In a dish positioner's gear module, this part holds the motor and one end of four gear pins.

Origin at the motor's axis, x toward the output, y up. The motor weighs about 55 g with its magnet. It centres on a 6.4 mm boss and has two M3 threads at y = ±8.5. Gear pins, 3 mm in diameter, must stand firmly in this part at (15, 0), (30, 0), (48, 0) and (65.8, −6.5). The gears have only 0.06 mm of backlash on each tooth. Three spacers with 4.2 mm shanks join it to the opposite frame at (−9.2, −10.1), (45.8, 17.9) and (90.3, −2.1).

A cam turns below, between x = 20 and 42, its top at y = −14.4. Above, the cover's bearing boss comes down to y = 13.9 between x = 24 and 38. The most heavily loaded pin, the last, sees about 150 N. Thin grease film, no rain, condensation possible. Output: 30,000 a year.

Position matters more than strength here. Even if one plate took all 150 N, a 3 mm pin would press on 1.5 mm sheet with only 33 MPa, so thin sheet will do. Galvanised DX51D needs no coating after blanking, and condensation won't trouble it much.

The blank is pierced and cut in a die. Punched holes alone would scatter too much for 0.06 mm of backlash, so the pin holes are reamed in a jig to a position of 0.06 mm. They are 2.97 mm in diameter and grip the pins, which makes this plate the one that locates the gears. The spacer holes are 4.2 mm, the size of the shanks.

The motor centres in a 6.5 mm hole, and its screws pass through 3.4 mm ones.

The outline follows the holes and stays flat. Over the cam, the lower edge steps up to y = −12.1, which leaves 2.3 mm of air. Under the bearing boss, the upper edge dips to y = 9.9, 4 mm below it.

The part in FreeCAD (millimetres):

```python
"""Motor plate. x = 0 is the output's axis and y = 0 the housing's lower face, so the motor's axis is at (-30.8, 46.1)."""

import math
import FreeCAD as App
import Part
from FreeCAD import Vector

SEAM_Z = 19
WORM_MODULE = 1.25
WHEEL_TEETH = 50
WORM_PITCH_D = 14.5
LEAD_ANGLE = math.degrees(math.asin(WORM_MODULE / WORM_PITCH_D))
WORM_LEAD = round(math.pi * WORM_MODULE / math.cos(math.radians(LEAD_ANGLE)), 3)
WHEEL_PITCH_D = WHEEL_TEETH * WORM_LEAD / math.pi
WORM_X, WORM_Z = round((WHEEL_PITCH_D + WORM_PITCH_D) / 2, 1), SEAM_Z
SOFT_GRIP = 0.03
STAGES = [(0.5, 15, 45), (0.5, 15, 45), (0.5, 14, 58), (0.7, 14, 40), (0.7, 18, 42)]  # module, pinion, wheel
STAGE_ANGLES = [0, 0, 0, -20, -80]  # from each pinion to its wheel
PLATE_T = 1.5
SPACER_D = 4.2
GEAR_PIN_D = 3
SPACERS = [(-40, 36), (15, 64), (59.5, 44)]  # self-clinching standoffs, pressed into holes of their shanks' size
PLATE_TOP = [(69, 46), (20, 69), (10, 69), (8, 56), (-16, 56), (-22, 60), (-45.5, 60), (-45.5, 31)]
PLATE_LOW, PLATE_STEP, PLATE_CORNER = 34, (-14, -11), 1.5
MOTOR_BOSS_D = 6.4
MOTOR_SCREW_PITCH = 17


def sin(degrees):
    return math.sin(math.radians(degrees))


def cos(degrees):
    return math.cos(math.radians(degrees))


def polar(r, angle, about=(0, 0)):
    return (about[0] + r * cos(angle), about[1] + r * sin(angle))


def rounded_plate(points, radius, thickness):
    corners = [Vector(x, y, 0) for x, y in points]
    face = Part.Face(Part.makePolygon(corners + corners[:1]))
    plate = face.extrude(Vector(0, 0, thickness))
    upright = [e for e in plate.Edges if e.BoundBox.ZLength > thickness / 2]
    return plate.makeFillet(radius, upright)


def gear_train():
    """The six axes from the motor to the worm."""
    axes = [(WORM_X, WORM_Z)]
    for (module, small, large), angle in zip(STAGES[::-1], STAGE_ANGLES[::-1]):
        axes = [polar(-module * (small + large) / 2, angle, axes[0])] + axes
    return axes


AXES = gear_train()
MOTOR_AXIS, GEAR_AXES = AXES[0], AXES[1:5]
MOTOR_SCREWS = [(MOTOR_AXIS[0], MOTOR_AXIS[1] + s * MOTOR_SCREW_PITCH / 2) for s in (-1, 1)]
MOTOR_PLATE_OUTLINE = [*PLATE_TOP, (PLATE_STEP[0], PLATE_TOP[-1][1]), (PLATE_STEP[1], PLATE_LOW), (PLATE_TOP[0][0], PLATE_LOW)]

plate = rounded_plate(MOTOR_PLATE_OUTLINE, PLATE_CORNER, PLATE_T)
holes = []
for places, d in ((GEAR_AXES, GEAR_PIN_D - SOFT_GRIP), (SPACERS, SPACER_D), (MOTOR_SCREWS, 3.4), ([MOTOR_AXIS], MOTOR_BOSS_D + 0.1)):
    for x, y in places:
        holes.append(Part.makeCylinder(d / 2, PLATE_T + 2, Vector(x, y, -1)))

result = plate.cut(holes)
Part.show(result)
```
